Three AAA cells in the back of a toy's remote need a cover that opens only with a tool and lets no small piece come loose. It lies flush in a recess 54.5 x 41.8 mm and 1.5 mm deep, with corners of 2.15 mm. Along one long edge the shell has two slots, 6.5 mm wide and 24 mm apart between centres, that reach 2.1 mm under the edge; near the opposite edge, 3.35 mm from it on the centre line, is a boss for a 2.2 mm countersunk screw, 7.5 mm long with a 4.2 mm head and a neck of 1.5 mm that ends 3 mm below the head's face; round its hole the boss has a recess 3.9 mm across and 0.7 mm deep. The cells end just below the cover and must stay in when the remote is dropped. Yearly need: 200,000.

One screw is enough if the far edge hooks in. Two tabs, each 6 mm wide, reach about 1.45 mm under the shell's edge, and their sloped undersides let the door tilt into place.

The plate is 1.5 mm thick, the full depth of the recess, with 0.15 mm of gap all round. I mould it in ABS, parted at the inner face and stepping over the tabs, so no slide is needed.

The screw has to stay with the door. Its hole is 1.9 mm, smaller than the 2.2 mm thread and larger than the 1.5 mm neck. The thread is driven through once at assembly, and from then on the neck turns freely in the hole while the thread cannot fall back. A collar 0.7 mm high on the inside lengthens the hole under the countersink, where the plate alone would leave only a thin edge.

For that, the 7.5 mm screw is too short in the neck. It comes out by only 0.9 mm before its thread meets the collar, while its tip sits 5.4 mm deep in the boss; if the door is held down, the thread winds back out through the hole it has cut. So I ask the shell's designer for a screw 10 mm long with a neck that ends 6 mm below the head's face, and for a boss and hole 2.5 mm longer, with the hole 2.5 mm wide for the first 4.2 mm below the recess. The thread then leaves the boss after 3.7 mm, and has 3.9 mm before it meets the collar. The longer boss still ends 5 mm short of the circuit board, and the door's hole and collar suit the longer screw as they are. Only with both changes does the screw surely stay with the door.

The edge has no notch for a fingernail. One 0.6 mm deep would leave 0.9 mm of plate below it that runs on to the edge, and give the nail nothing to lift. The head of the longer screw, once freed, stands out 3.6 mm, far enough to pull the door open.

The model, in FreeCAD:

```python
"""Battery door, drawn where it sits in the remote: z = 0 is the seam between the remote's shells, the outer face lies at z = PAD_BACK with the inner face up, x = 0 is the centre line, and the tabs point to -y."""

import math
import FreeCAD as App
import Part
from FreeCAD import Vector

PAD_BACK = -21.5
DOOR_X, DOOR_Y, DOOR_T, DOOR_SCREW, DOOR_TAB_X, DOOR_TAB_W = 27.1, (-22.3, 19.2), 1.5, (0, 16), 12, 6
DOOR_SCREW_HEAD = 4.2
DOOR_HOLE, DOOR_COLLAR_D, DOOR_COLLAR_H = 1.9, 3.6, 0.7  # the thread is driven through this hole once; the screw then stays with the door only if its neck is long enough for the thread to leave the boss before it meets the collar


def pin(r, z0, z1, draft):
    """A round boss or hole of radius r at z0, which narrows toward z1."""
    h = abs(z1 - z0)
    return Part.makeCone(r, r - h * math.tan(math.radians(draft)), h, Vector(0, 0, z0), Vector(0, 0, z1 - z0))


def rounded(x0, x1, y0, y1, r, z0, z1):
    box = Part.makeBox(x1 - x0, y1 - y0, z1 - z0, Vector(x0, y0, z0))
    return box.makeFillet(r, [e for e in box.Edges if e.BoundBox.ZLength > (z1 - z0) / 2])


DOOR_Z = PAD_BACK + DOOR_T

sink, collar = (DOOR_SCREW_HEAD - DOOR_HOLE) / 2 + 0.1, DOOR_Z + DOOR_COLLAR_H
screw = Vector(*DOOR_SCREW, 0)

# the plate and the tabs have no draft, the collar has 5 degrees
door = rounded(-DOOR_X, DOOR_X, *DOOR_Y, 2, PAD_BACK, DOOR_Z)

edge = DOOR_Y[0]
profile = [(edge, DOOR_Z - 0.5), (edge + 2.6, DOOR_Z - 0.5), (edge + 2.6, DOOR_Z + 1.2), (edge - 1.6, DOOR_Z + 1.2), (edge - 1.6, DOOR_Z + 0.4), (edge - 1, DOOR_Z + 0.08), (edge, DOOR_Z + 0.08)]
tabs = []
for x in (-DOOR_TAB_X, DOOR_TAB_X):
    points = [Vector(x - DOOR_TAB_W / 2, y, z) for y, z in profile]
    tabs.append(Part.Face(Part.makePolygon(points + points[:1])).extrude(Vector(DOOR_TAB_W, 0, 0)))

boss = pin(DOOR_COLLAR_D / 2, DOOR_Z, collar, 5).translated(screw)
door = door.multiFuse(tabs + [boss]).removeSplitter()

hole = Part.makeCylinder(DOOR_HOLE / 2, collar - PAD_BACK, screw + Vector(0, 0, PAD_BACK))
countersink = Part.makeCone(DOOR_SCREW_HEAD / 2 + 0.1, DOOR_HOLE / 2, sink, screw + Vector(0, 0, PAD_BACK))
door = door.cut(hole).cut(countersink).removeSplitter()

result = door
Part.show(result)
```
